Two of these flat arms, with a parallel bar behind them, raise a camera on a sewer crawler and keep it level; the bar has 250 mm between its pivots. At both ends the arm turns on a Ø8 pivot in a polymer bush, 10 mm outside and 2.8 mm long. At the lower end, springs press the arm between two friction washers, Ø16 outside, with 2.8 kN, and this friction alone holds the camera's height: it slips at 14 N m for the pair when wet, and higher when dry. At the top of its travel the arm's edge meets a fixed Ø6 pin, 7 mm along from the lower pivot, whose near flank lies 8 mm from the arm's centreline. A hand on the lowered camera pushes 0.7 kN along each arm. The arm gets wet and gritty, and 40 are made a year.

Friction holds the camera up, so the arm is a clamped friction plate as well as a link. I choose 304 stainless, which doesn't rust in the joint and wears less than aluminium under grit. Laser cutting gives the outline, and the two bush holes are reamed to Ø10. The arm is then tumbled, because burrs would score the washers and sharp edges would cut the hand that sets the lift; the model draws the edges square.

The arm is 16 mm wide with round ends. That matches the washers, leaves 3 mm round each bush and brings the straight edge to the stop pin. At 3 mm thick it stands 0.1 mm proud of the bush on each side, so the springs press steel and leave the bush free to turn.

Each arm carries half the slip torque. That is 7 N m wet, but dry the friction coefficient may reach 0.4, and two faces at a mean radius of 6.6 mm then hold 2 × 0.4 × 2,800 × 0.0066 = 15 N m. Across the hole the section modulus is 3 × (16³ − 10³) / (6 × 16) = 97 mm³, so bending reaches 155 MPa, about three quarters of the steel's yield. Pinned at both ends, it buckles only at π² × 193,000 × 36 / 250² = 1.1 kN.

The model, in CadQuery:

```python
"""Side link."""

import cadquery as cq

LINK_L = 250
LINK_W = 16
LINK_T = 3
LINK_BUSH_D = 10

result = (
    cq.Workplane("XY")
    .center(LINK_L / 2, 0)
    .slot2D(LINK_L + LINK_W, LINK_W)
    .extrude(LINK_T)
    .pushPoints([(-LINK_L / 2, 0), (LINK_L / 2, 0)])
    .circle(LINK_BUSH_D / 2)
    .cutThruAll()
)
```
